This piece closes the front of a floor saw's control tower, carries the 11 kg motor starter and shelters it from rain. It fits between side sheets 666 mm apart, on posts that lean back 6° and stand 313 mm either side of centre. Heights run up the wall from the deck; the control panel's front edge is at about 730 mm. The starter has four M6 threads, 170 mm apart across and 176 mm in height, centred 140 mm right and 508 mm up. Its case is 280 mm high and 158 mm deep, and a knob on its front stands out 22 mm more. Its cable glands enter from behind: M32 at 85 mm right, 470 up, and 190 right, 545 up; M25 at 85 right, 545 up; M16 at 190 right, 470 up. A 9 mm wide belt crosses 232 mm left, between 18 and 188 mm up. A 15 mm water hose passes at 150 left, 695 up, and at 70 left, 170 up. A fairlead for the front pointer's rope sits on top of the rain shelter, on one M6 bolt 305 mm left and 105 mm up the slope from the wall. Yearly need: 150.

Wall and rain shelter are one sheet of 3 mm S235, laser-cut, folded twice and powder coated, so no seam lies above the starter. The wall is 665 mm wide, which leaves 0.5 mm at each side.

At 722 mm the sheet turns forward into a visor, 158 mm long and rising at 33° to the wall's normal, with a 42 mm lip turned down. It reaches about 158 mm out. That is too short to keep the starter dry: as the wall leans back 6°, the starter's front stands 17 mm (at its top) to 44 mm (at its foot) beyond the lip, and its knob 57 mm, so rain wets them even in still air. A visor that reached 57 mm farther would stop plumb rain, but not slanting rain. So the starter's designer is asked for a case and knob sealed to IP65, with the four M6 threads blind, so that no water gets in along the screws. The panel's holes stay the same for it.

Each gland hole is 14 mm larger than its thread, so the gland's hexagon passes through and tightens on the starter itself. The hose holes are 22 mm, to take grommets. The belt's slot is 24 mm wide and open at the bottom, because the lower run passes under the sheet's edge. Seven M8 bolts hold the panel to the posts.

The model, in FreeCAD:

```python
"""Front panel."""

import FreeCAD as App
import Part
from FreeCAD import Vector
import math

SIDES = (-1, 1)


def polar(r, angle, start=(0, 0)):
    return start[0] + r * math.cos(math.radians(angle)), start[1] + r * math.sin(math.radians(angle))


SHEET = 3
SHEET_R = 3.5
CLEAR = {6: 6.6, 8: 9, 10: 11, 12: 13.5, 14: 15.5}
DRIVE_Y = 232
INSIDE = 333
POST = 40
POST_Y, PANEL_HALF = INSIDE - POST / 2, INSIDE - 0.5
WALL_BOLTS = {-1: (64, 427, 523), 1: (64, 210, 427, 523)}
WALL_FOOT, VISOR_ROOT, VISOR_SLOPE, VISOR, VISOR_LIP = 29, 722, 33, 158, 42
LIP_BEND, ROOT_BEND = 85, 90 - VISOR_SLOPE
VISOR_PEAK = polar(VISOR, VISOR_SLOPE, (0, VISOR_ROOT))
VISOR_END = polar(VISOR_LIP, VISOR_SLOPE - LIP_BEND, VISOR_PEAK)
FAIRLEAD_AT = (105, 305)
STARTER_Y, STARTER_Z = -140, 508
STARTER_BOLTS = [(STARTER_Y + s * 85, STARTER_Z + t * 88) for s in SIDES for t in SIDES]
HOSE_IN = (150, 695)
HOSE_OUT = (70, 170)
HOSE_HOLE = 22
GLANDS = {"Mains gland": (32, (-85, 470)), "Earth gland": (25, (-85, 545)), "Control gland": (32, (-190, 545)),
          "Charger gland": (16, (-190, 470))}

# Inner face of the bent sheet, mitred at the two bends
inner_end = polar(SHEET, VISOR_SLOPE - LIP_BEND - 90, VISOR_END)
inner_peak = polar(SHEET / math.cos(math.radians(LIP_BEND / 2)), VISOR_SLOPE - 90 - LIP_BEND / 2, VISOR_PEAK)
inner_root = polar(SHEET / math.cos(math.radians(ROOT_BEND / 2)), -ROOT_BEND / 2, (0, VISOR_ROOT))

profile = [VISOR_END, VISOR_PEAK, (0, VISOR_ROOT), (0, WALL_FOOT),
           (SHEET, WALL_FOOT), inner_root, inner_peak, inner_end, VISOR_END]
outline = Part.makePolygon([Vector(x, -PANEL_HALF, z) for x, z in profile])
panel = Part.Face(outline).extrude(Vector(0, 2 * PANEL_HALF, 0))
for (x, z), r in ((VISOR_PEAK, SHEET_R + SHEET), ((0, VISOR_ROOT), SHEET_R + SHEET),
                  (inner_peak, SHEET_R), (inner_root, SHEET_R)):
    bend = min(panel.Edges, key=lambda e: e.CenterOfMass.distanceToPoint(Vector(x, 0, z)))
    panel = panel.makeFillet(r, [bend])

# Holes in the wall
for d, centres in ((CLEAR[8], [(s * POST_Y, z) for s in SIDES for z in WALL_BOLTS[s]]), (CLEAR[6], STARTER_BOLTS),
                   (HOSE_HOLE, [HOSE_IN, HOSE_OUT]), *[(d + 14, [at]) for d, at in GLANDS.values()]):
    for y, z in centres:
        panel = panel.cut(Part.makeCylinder(d / 2, SHEET, Vector(0, y, z), Vector(1, 0, 0)))

# transmission belt
left, right = DRIVE_Y - 24 / 2, DRIVE_Y + 24 / 2
slot_top = Part.Arc(Vector(0, left, 188), Vector(0, DRIVE_Y, 188 + 24 / 2), Vector(0, right, 188)).toShape()
slot_sides = Part.makePolygon([Vector(0, right, 188), Vector(0, right, 0), Vector(0, left, 0), Vector(0, left, 188)])
slot = Part.Face(Part.Wire([slot_top] + slot_sides.Edges))
panel = panel.cut(slot.extrude(Vector(SHEET, 0, 0)))

# Fairlead hole, square to the visor
x, z = polar(FAIRLEAD_AT[0], VISOR_SLOPE, (0, VISOR_ROOT))
slope = math.radians(VISOR_SLOPE)
inward = Vector(math.sin(slope), 0, -math.cos(slope))
panel = panel.cut(Part.makeCylinder(CLEAR[6] / 2, SHEET, Vector(x, FAIRLEAD_AT[1], z), inward))

result = panel
Part.show(result)
```
